Job: close the underside of a faucet's deck cover and back up the gasket that keeps water out of the sink's holes. Heights are from the sink's top.

- Cover: 256 x 55 mm at its rim, 2 mm walls leaning in by 3 degrees, roof underside at 11. Its rim alone may seat on the sink.
- Gasket: foam, 3 mm thick, a strip from 1.75 to 7.25 mm inside the cover's outline. It must be squeezed to 2 mm when the rim seats.
- At the centre and 101.6 mm to each side, cover ribs 16 mm long run in from the long walls, down to 5.
- Brass bases end at 1.2 at the same three places. Below them pass a 20 mm stub at the centre and 20.9 mm threaded shanks at the sides.
- 8 mm tubes between the bases, undersides at 2.1.
- Damp, out of sight.
- 50,000 a year.

Only the gasket pushes on this plate, so it can be a thin PP moulding, but the push must end on something solid. A rim, about 1.6 mm thick at its foot and 1 mm at its top, therefore stands up inside the cover and bears on its roof at 11.

At the rim's foot a ledge lies at 2, which leaves the gasket the 2 mm asked for. Inside the ledge the plate steps down to a pan whose sides start 7 mm in from the cover's outline. The gasket overlaps that by 0.25 mm, so it wedges in place and holds the plate.

The pan's underside is at 0.2, clear of the sink, and its 1 mm floor ends at 1.2, where the bases begin.

Slots 18 mm long in the rim, down to 3.8, clear the cover's ribs. The holes are 21 mm for the stub and 22.9 mm for the shanks.

The model, in FreeCAD:

```python
"""Bottom plate."""

import math

import FreeCAD as App
import Part
from FreeCAD import Vector

SHANK_D = 20.9
WALL = 1.5
GAP = 0.5
DRAFT = 1
DIE_DRAFT = 3
CORNER_R = 0.5
CENTRES = 203.2
COVER_L = 256
COVER_W = 55
COVER_H = 13
COVER_R = 4.5
COVER_WALL = 2
KEY_L = 16
KEY_Z = 5
PLATE_INSET, PLATE_Z, PLATE_WALL = 2.8, 0.2, 1.2  # the plate stays clear of the sink, so that the cover's rim alone seats
CHANNEL_W = 5
CHANNEL_Z = 2
BASE_Z = 1.2
SHOULDER_Z = COVER_H - COVER_WALL
STUB_D = 20


def deck_outline(inset):
    """Length, width and corner radius of the cover's outline, set in by inset."""
    return COVER_L - 2 * inset, COVER_W - 2 * inset, max(COVER_R - inset, 2 * CORNER_R)


def drafted_bar(length, width, height, draft):
    """Bar on the XY plane whose two ends along X lean in by draft."""
    x = length / 2
    top = x - abs(height) * math.tan(math.radians(draft))
    y = -width / 2
    profile = Part.makePolygon([
        Vector(-x, y, 0),
        Vector(x, y, 0),
        Vector(top, y, height),
        Vector(-top, y, height),
        Vector(-x, y, 0),
    ])
    return Part.Face(profile).extrude(Vector(0, width, 0))


def deck_block(inset, start, end, draft=DIE_DRAFT):
    """That outline between two heights."""
    length, width, radius = deck_outline(inset)
    height = abs(end - start)
    x, y = length / 2 - radius, width / 2 - radius
    top_radius = radius - height * math.tan(math.radians(draft))

    along = drafted_bar(length, 2 * y, height, draft)
    across = drafted_bar(width, 2 * x, height, draft)
    across.rotate(Vector(0, 0, 0), Vector(0, 0, 1), 90)
    parts = [across]
    for cx, cy, angle in ((x, y, 0), (-x, y, 90), (-x, -y, 180), (x, -y, 270)):
        corner = Part.makeCone(radius, top_radius, height, Vector(0, 0, 0), Vector(0, 0, 1), 90)
        corner.rotate(Vector(0, 0, 0), Vector(0, 0, 1), angle)
        corner.translate(Vector(cx, cy, 0))
        parts.append(corner)

    block = along.fuse(parts).removeSplitter()
    if end < start:
        block.rotate(Vector(0, 0, 0), Vector(1, 0, 0), 180)
    block.translate(Vector(0, 0, start))
    return block


step = COVER_WALL + CHANNEL_W
# the cover's roof presses this rim, and the ledge under it the gasket
plate = deck_block(PLATE_INSET, CHANNEL_Z, SHOULDER_Z).fuse(
    deck_block(step, CHANNEL_Z, PLATE_Z)
)
for inset, floor in ((PLATE_INSET + WALL, CHANNEL_Z + PLATE_WALL), (step + PLATE_WALL, BASE_Z)):
    pocket = deck_block(inset, SHOULDER_Z, floor, DRAFT)
    floor_edges = [e for e in pocket.Edges if e.CenterOfMass.z < floor + 0.01]
    plate = plate.cut(pocket.makeFillet(CORNER_R, floor_edges))

# room for the cover's ribs
ribs = []
for x in (-CENTRES / 2, 0, CENTRES / 2):  # hot valve, post, cold valve
    rib = drafted_bar(KEY_L + 4 * GAP, COVER_W, KEY_Z - PLATE_WALL - SHOULDER_Z, DIE_DRAFT)
    rib.translate(Vector(x, 0, SHOULDER_Z))
    ribs.append(rib)
stub_hole = Part.makeCylinder(STUB_D / 2 + GAP, SHOULDER_Z)
shank_holes = [
    Part.makeCylinder(SHANK_D / 2 + 2 * GAP, SHOULDER_Z, Vector(x, 0, 0))
    for x in (-CENTRES / 2, CENTRES / 2)
]

result = plate.cut(ribs + [stub_hole] + shank_holes).removeSplitter()
Part.show(result)
```
